This soft finger of a robot gripper must curl toward the part at 100 kPa, curl away under 80 kPa of vacuum, and survive 120 kPa. Its holder has an opening 8 mm high from its underside, against a flat wall: it narrows 10° a side over 19 mm from 21.2 mm at the wall, where a 2 mm lead-in flares it to 22.2 mm, with room for 2.1 mm more all round above it and a stop 11 mm above the underside. From that stop a spigot reaches down 8 mm into the finger, starting 2.1 mm from the wall, 15.3 mm deep, 17.2 mm wide near the wall and 11.8 mm at the far side; neighbouring fingers hang at 31 mm pitch, and each of the 1,600 made a year must press 5.9 N at 40 mm below the holder and 2.95 N at 72 mm, from a start spread 5 mm outward.

Curling both ways on air alone suits a hollow finger with a folded back and a plain pad: the back changes length and the pad doesn't. I mould it in liquid silicone of 70 to 75 Shore A round a core that leaves through the mouth, so the chambers' corners are rounded.

The body is 24 mm wide and 28 mm deep, with five ridges at 14 mm pitch, 1.8 mm walls and a 4 mm pad. At 100 kPa a mean section of about 270 mm², 9.5 mm from the pad's middle, gives 0.26 N·m, or 6.4 N at 40 mm and 3.6 N at 72 mm. I count on only 5 N and 2.7 N of that, as the walls bulge. With the spring of the spread start I estimate 7.9 N and 3.3 N, to be tested. The tip is solid, 78 mm below the holder, and the pad has shallow treads.

The neck fills the opening, but for the lead-in's flare. Its mouth is 0.4 mm smaller than the spigot all round, which squeezes the rubber into a seal. A 3 mm flange, 1.5 mm proud, takes the push of the air.

The part in CadQuery (millimetres):

```python
"""Finger, tip down. z starts at the holder's underside; y starts 3.5 mm behind the flat wall's face and points to the folded back."""

from math import cos, radians, tan
import cadquery as cq

MODULE_L = 120
HOLDER_H = 42
ROOT_Z = MODULE_L - HOLDER_H
FINGER_W, FINGER_DEPTH, CREST_W = 24, 28, 17.5
PAD_Y, SEAM_Y, VALLEY_Y = 2, 5.5, 15.5
CREST_Y = PAD_Y + FINGER_DEPTH
RIDGES, RIDGE_PITCH, RIDGE_1_Z = 5, 14, -7
CREST_T, VALLEY_GAP = 7, 4.4
CREST_R, VALLEY_R, FLANK_R, TIP_EDGE_R, PAD_EDGE_R = 3.3, 1.5, 2.4, 2, 0.8
SHOULDER_Z, SEAM_STEP = -0.6, 0.3
KNEE_Y, TIP_T, TIP_W, TIP_TAPER_L, TIP_R, TIP_BLEND_R = 18, 8, 15, 12, 3, 30
TIP_LIP = 1.5  # the pad runs on past the back, like a nail
TREADS, TREAD_PITCH, TREAD_1_Z, TREAD_W, TREAD_H, TREAD_DEEP = 9, 6.6, -10.5, 13, 3.2, 1
TIP_TREAD_L = 8
BELLOWS_WALL, PAD_T, CHAMBER_R, FLOOR_R = 1.8, 4, 1.3, 2.5
FLOOR_Y = PAD_Y + PAD_T
NECK_W, NECK_Y, NECK_H, NECK_TAPER, NECK_R, NECK_PAD_R = 21.2, 22.5, 8, 10, 3.5, 0.5
NECK_WALL = 2
NECK_FOOT_R = 0.5
RIM_OUT, RIM_T, RIM_EDGE_R = 1.5, 3, 0.5
WALL_T = 3.5


def outline(corners):
    """A sketch through (u, v) or (u, v, corner radius)."""
    points = [c[:2] for c in corners]
    sketch = cq.Sketch().polygon([*points, points[0]])
    for u, v, *radius in corners:
        if radius and radius[0]:
            corner = cq.selectors.NearestToPointSelector((u, v, 0))
            sketch = sketch.vertices(corner).fillet(radius[0]).reset()
    return sketch


def both_sides(corners):
    """The corners of a right half, followed by their mirror images."""
    return [*corners, *((-u, *rest) for u, *rest in reversed(corners))]


def front(y):
    """The plane of x and z at that y; it looks toward -y."""
    return cq.Workplane("XZ", origin=(0, y, 0))


def side(x):
    """The plane of y and z at that x; it looks toward +x."""
    return cq.Workplane("YZ", origin=(x, 0, 0))


def level(z):
    """The plane of x and y at that z; it looks up."""
    return cq.Workplane("XY", origin=(0, 0, z))


def folds(wall):
    """The corners (y, z, radius) of the five ridges, from the root down, that far under the skin."""
    base, crest = (RIDGE_PITCH - VALLEY_GAP) / 2 - wall, CREST_T / 2 - wall
    corners = []
    for k in range(RIDGES):
        z = RIDGE_1_Z - k * RIDGE_PITCH
        corners += [(VALLEY_Y - wall, z + base, VALLEY_R + wall), (CREST_Y - wall, z + crest, CREST_R - wall),
                    (CREST_Y - wall, z - crest, CREST_R - wall), (VALLEY_Y - wall, z - base, VALLEY_R + wall)]
    return corners


def flanks(wall, face_y, radius=0):
    """The finger's tapering section, that far under the skin, from face_y on past the crests."""
    x = FINGER_W / 2 - SEAM_STEP
    taper = (x - CREST_W / 2) / (CREST_Y - SEAM_Y)
    return outline(both_sides([(x - wall - taper * (y - SEAM_Y), y, r) for y, r in ((face_y, radius), (2 * CREST_Y, 0))]))


def between_flanks(profile, section):
    """A side profile made solid within the finger's section."""
    return (
        side(-FINGER_W).placeSketch(outline(profile)).extrude(2 * FINGER_W)
        .intersect(level(-MODULE_L).placeSketch(section).extrude(2 * MODULE_L))
    )


def bellows(profile):
    """A side profile made solid between the finger's flanks, with its folded edges rounded."""
    face_y, top_z = profile[0][:2]
    return (
        between_flanks(profile, flanks(0, -CREST_Y))
        .faces().filter(lambda f: abs(f.normalAt().x) > 0.9)
        .edges().filter(lambda e: e.Center().y > face_y + 0.01 and e.Center().z < top_z - 0.01)
        .fillet(FLANK_R)
    )


def neck_corner(y, radius, grow=0):
    """A corner at that y on the neck's flank, or so far outside it."""
    return NECK_W / 2 - (y - WALL_T) * tan(radians(NECK_TAPER)) + grow / cos(radians(NECK_TAPER)), y, radius


def neck_section(grow=0):
    """The finger's neck, a wedge that leads itself into the holder; grown, its rim."""
    return outline(both_sides([neck_corner(WALL_T - grow, NECK_PAD_R + grow, grow), neck_corner(NECK_Y + grow, NECK_R + grow, grow)]))


def mouth_section():
    """The finger's mouth."""
    return outline(both_sides([neck_corner(y, NECK_R - NECK_WALL, -NECK_WALL) for y in (FLOOR_Y, NECK_Y - NECK_WALL)]))


def pad_outline(inset=0, short=0):
    """The finger seen from the pad: parallel, then narrowing to the tip."""
    x = FINGER_W / 2 - inset
    return outline(both_sides([(x, SHOULDER_Z), (x, TIP_TAPER_L - ROOT_Z, TIP_BLEND_R), (TIP_W / 2 - inset, short - ROOT_Z, TIP_R)]))


def finger_skin():
    skin = folds(0)
    knee_z = skin[-1][1]
    slope = (knee_z + ROOT_Z) / (KNEE_Y - PAD_Y - TIP_T)
    back = [(0, SHOULDER_Z), (VALLEY_Y, SHOULDER_Z), *skin[:-1], (KNEE_Y, knee_z, CREST_R), (0, knee_z - slope * KNEE_Y)]
    tread_z = TREAD_1_Z - TREADS * TREAD_PITCH + TREAD_H / 2

    # Folded back, running out in a solid tip
    finger = (
        bellows(back)
        .intersect(front(0).placeSketch(pad_outline(SEAM_STEP, TIP_LIP)).extrude(-2 * FINGER_DEPTH))
        .faces("<Z").edges(">Y").fillet(TIP_EDGE_R)
        .cut(front(SEAM_Y).rect(2 * FINGER_W, 2 * MODULE_L).extrude(FINGER_DEPTH))
    )

    # Flat pad; its edge stands a little proud, along the mould's seam
    finger = (
        finger.union(front(SEAM_Y).placeSketch(pad_outline()).extrude(SEAM_Y - PAD_Y))
        .faces("<Y").edges("not >Z").fillet(PAD_EDGE_R)
    )

    # Tread
    tread = cq.Sketch().rect(TREAD_W, TREAD_H).vertices().fillet(0.5).reset()
    tip_tread = outline([(-TREAD_W / 2, tread_z, 0.5), (0, tread_z - TIP_TREAD_L, TIP_R), (TREAD_W / 2, tread_z, 0.5)])
    finger = (
        finger
        .cut(
            front(PAD_Y)
            .pushPoints([(0, TREAD_1_Z - k * TREAD_PITCH) for k in range(TREADS)])
            .placeSketch(tread)
            .extrude(-TREAD_DEEP)
        )
        .cut(front(PAD_Y).placeSketch(tip_tread).extrude(-TREAD_DEEP))
    )

    # The neck stands on the first ridge, so that the root doesn't give way under the grip; its rim is caught all round
    foot_z = RIDGE_1_Z + CREST_T / 4
    finger = (
        finger.union(level(foot_z).placeSketch(neck_section()).extrude(NECK_H - foot_z))
        .faces().filter(lambda f: f.BoundingBox().zmax > 0)
        .edges().filter(lambda e: e.BoundingBox().zmax < 0)
        .fillet(NECK_FOOT_R)
    )
    rim = level(NECK_H).placeSketch(neck_section(RIM_OUT)).extrude(RIM_T).faces("<Z").edges().fillet(RIM_EDGE_R)
    return finger.union(rim)


def finger_hollow():
    """Five chambers on one passage along the pad, rounded in every corner, and the mouth"""
    inner = folds(BELLOWS_WALL)
    chambers = [(0, inner[0][1]), *inner[1:-1], (0, inner[-1][1])]
    long = (RIDGES - 1) * RIDGE_PITCH
    return (
        between_flanks(chambers, flanks(BELLOWS_WALL, FLOOR_Y, FLOOR_R))
        .faces().filter(lambda f: f.BoundingBox().zlen > long)
        .edges().filter(lambda e: e.Length() < long)
        .fillet(CHAMBER_R)
        .union(level(RIDGE_1_Z).placeSketch(mouth_section()).extrude(NECK_H + RIM_T - RIDGE_1_Z))
    )


result = finger_skin().cut(finger_hollow())
```
